Keep damp air at 37 °C and 95 % humidity out of a sensor pocket in a clinostat's spinning table. The pocket is 32 × 68 mm with 3.5 mm corners, and a rebate 4 mm wide and 2 mm deep runs round it. A flat steel lid, 1.5 mm thick, is screwed down onto the table's face by four M3 screws outside the rebate. The seal lies between the rebate's floor and the lid, must close with the light force that so thin a lid can give, and is replaced when the pocket is opened. Sixty machines are built a year, with one seal in each.

A thin lid on four screws would bow over solid rubber, so I use soft closed-cell foam, which water can't soak through. It is laser cut from 3 mm sheet: no tool to make, and spares come from the same file.

The lid stops on the table's face, so the rebate sets the squeeze: from 3 to 2 mm, a third of the thickness. That doesn't depend on how hard the screws are tightened.

The ring is 3.5 mm wide in the 4 mm rebate, with 0.25 mm free on each side. It drops in without stretching, has room to spread a little, and doesn't hang over the pocket's edge. It is one closed ring that follows the pocket's round corners, so there is no joint to leak.

CAD program (build123d, mm):

```python
"""Lid gasket."""

from build123d import *

SENSOR_POCKET = (32, 52, 7)
SENSOR_POCKET_R = 3.5
WELL_Z = 42
LID_SEAT_W = 4
LID_GASKET_T = 3
LID_GASKET_PLAY = 0.25
Z = Vector(0, 0, 1)


def pair(a, b):
    return [(-a, b), (a, b)]


def rounded(corners, r, grown=0):
    """The face within these corners, rounded to r and grown all round."""
    with BuildSketch() as sketch:
        Polygon(*corners, align=None)
        fillet(sketch.vertices(), r)
        if grown:
            offset(amount=grown)
    return sketch.sketch


def pocket_outline(grown=0):
    """The sensor's pocket with the well for its leads, which lies toward -y."""
    width, length, _ = SENSOR_POCKET
    return rounded((*pair(width / 2, -WELL_Z), *pair(width / 2, length / 2)[::-1]), SENSOR_POCKET_R, grown)


with BuildPart() as gasket:
    extrude(pocket_outline(LID_SEAT_W - LID_GASKET_PLAY) - pocket_outline(LID_GASKET_PLAY), amount=LID_GASKET_T, dir=Z)

result = gasket.part
```
